This spring is the only drive of a small walking toy. It is wound by hand and runs down in about 10 s.

Datum: the winding axis, x forward, y up.
- Inner end: an 11 mm core with one undercut tooth, whose nose has a radius of 1.2 mm. It must catch when wound and slip out if the core is turned on past run down.
- Outer end: a fixed 2 mm post at (32, −4.7) mm. It must not slip off.
- Run down, the coils are caged within a radius of 14.4 mm.
- Across, there is 6.8 mm between a wall and the turning gear.
- Torque: at least 90 N·mm over the first 0.9 turn from fully wound. Travel: at least 4 turns.
- Life: 500 winds, oiled, indoors.
- 50,000 a year.

Torque in a flat spiral comes from the strip's section, and travel from its length. I take hard 301 strip, 6 mm wide, which leaves 0.4 mm on each side in the 6.8 mm room. At 0.3 mm thick and 1,260 MPa it gives 1,260 x 6 x 0.3² / 6 = 113 N·mm. I estimate 92 N·mm after 0.9 turn; both this and the life need testing.

Of about 840 mm of strip, some 790 mm fits the cage in 11.5 turns. Packed solid on the core it would make about 16, so 4.15 turns of travel leave room for oil and loose coils.

The inner end is a 120° hook with an inside radius of 1.2 mm, which matches the tooth's nose. It is open, so a ramp can lift it out. The outer end needs the opposite: an eye of one and a half turns, rolled shut and slipped over the post, since a plain hook could open under the pull. A long arc leads to it from the last coil. The strip is coiled in one pass, from hook to eye. It is drawn here run down in its cage. Coiled to that shape, 4.15 turns (26.1 rad) would give only 190,000 x 6 x 0.3³ / 12 x 26.1 / 790 = 85 N·mm. To reach 113, the 14 packed half turns must be coiled about one turn more open in all, so that they already press on the cage when run down. The outermost lies at a radius of 10.3 mm when wound, and the strip's stiffness is 190,000 x 6 x 0.3³ / 12 = 2,565 N·mm², so it must be coiled to 1 / (1 / 10.3 - 113 / 2,565) = 19 mm, not the 14 drawn. The inner coils lie free when run down and are coiled as drawn, but for the first half turn, which is coiled about 6° tighter to keep the hook on the core, where it can catch.

The part in build123d (millimetres):

```python
"""Mainspring, as it lies run down in its cage. The origin is on the winding axis, midway across the strip; forward is -Y and up is +X."""

from collections import namedtuple
from math import atan2, ceil, degrees, radians
from build123d import *

Gear = namedtuple("Gear", "module teeth shift thinning")
MAIN_GEAR, AXLE_GEAR, SMALL_IDLER, LARGE_IDLER = (Gear(0.5, teeth, 0, 0.04) for teeth in (68, 24, 20, 28))
Rivet = namedtuple("Rivet", "head_d head_h shank_d tail_d set_d set_h hollow_d")
ANCHOR_RIVET = Rivet(2.6, 0.6, 2, 1.4, 2, 0.4, 0)
STRIP_THICK = 0.3
STRIP_WIDTH = 6
CORE_D = 11
HOOK_R, HOOK_WRAP, TANG = 4 * STRIP_THICK, 120, 0.3  # the inner end hooks under the core's one tooth
OPEN_COILS = [6.4, 7, 7.5, 8.1, 8.6, 9.1, 9.6, 9.9, 11.05]  # radius at each half turn; the spiral is drawn in arcs
PACK_PITCH, PACK_HALF_TURNS = 0.45, 14  # the packed coils touch, but are drawn 0.15 apart
ANCHOR, EYE_HALF_TURNS, EYE_PULL = (55, -4.7), 3, 30  # the post, measured forward and up from an axle 23 mm behind the winding axis; the eye is rolled shut and slipped over it


def apart(a, b):
    """Centre distance of two gears."""
    return a.module * (a.teeth + b.teeth) / 2


ARBOR = Vector(apart(MAIN_GEAR, AXLE_GEAR), 0)


def polar(r, angle):
    return Vector(r, 0).rotate(Axis.Z, angle)


def on_hook(r, beyond):
    """A point at radius r from the nose of the core's tooth, carried straight on past the end of the wrap."""
    return Vector(CORE_D / 2 - HOOK_R, 0) + polar(r, -HOOK_WRAP) + polar(beyond, -HOOK_WRAP - 90)


Route = namedtuple("Route", "start heading toward moves")


def route_path(route):
    at, ahead, side = Vector(route.start), Vector(route.heading).normalized(), Vector(route.toward).normalized()
    edges = []
    for word, size, *bend in route.moves:
        if word == "FEED":
            edges.append(Edge.make_line(at, at + ahead * size))
            at += ahead * size
        elif word == "TURN":
            side = side.rotate(Axis((0, 0, 0), ahead), size)
        else:
            radius, pitch = (*bend, 0)[:2]
            axle, centre = Axis((0, 0, 0), ahead.cross(side)), at + side * radius
            steps = ceil(size / 24) if pitch else 2
            points = [centre - side.rotate(axle, a) * radius + axle.direction * (pitch * a / 360) for a in (size * k / steps for k in range(steps + 1))]
            onward = ahead.rotate(axle, size)
            if pitch:
                run = [radians(size) * radius * k / steps for k in range(steps + 1)]
                edges.append(Edge.make_spline(points, [ahead, onward], parameters=run, scale=False))
            else:
                edges.append(Edge.make_three_point_arc(*points))
            at, ahead, side = points[-1], onward, side.rotate(axle, size)
    return Wire(edges)


COILS = [(CORE_D + STRIP_THICK) / 2, *OPEN_COILS, *(OPEN_COILS[-1] + PACK_PITCH / 2 * (k + 1) for k in range(PACK_HALF_TURNS))]
HOOK_MID_R = HOOK_R + STRIP_THICK / 2


def spring_route():
    """Hook, spiral of half turns, a long arc to the post, and the eye."""
    eye = Vector(ANCHOR) - polar(HOOK_R - ANCHOR_RIVET.shank_d / 2, EYE_PULL)
    eye_radii = [HOOK_MID_R + PACK_PITCH / 2 * k for k in range(EYE_HALF_TURNS)][::-1]
    forward, up = eye.X - ARBOR.X, eye.Y + COILS[-1]
    arc_r = (forward**2 + up**2 - eye_radii[0] ** 2) / (2 * (up - eye_radii[0]))
    return Route(on_hook(HOOK_MID_R, TANG), polar(1, 90 - HOOK_WRAP), polar(1, 180 - HOOK_WRAP), [
        ("FEED", TANG), ("BEND", HOOK_WRAP, HOOK_MID_R), *[("BEND", 180, (a + b) / 2) for a, b in zip(COILS, COILS[1:])],
        ("BEND", degrees(atan2(forward, arc_r - up)), arc_r), *[("BEND", 180, radius) for radius in eye_radii]])


route = spring_route()
with BuildPart() as spring:
    with BuildSketch(Plane(route.start, x_dir=route.toward, z_dir=route.heading)):
        Rectangle(STRIP_THICK, STRIP_WIDTH)
    sweep(path=route_path(route))

result = spring.part
```
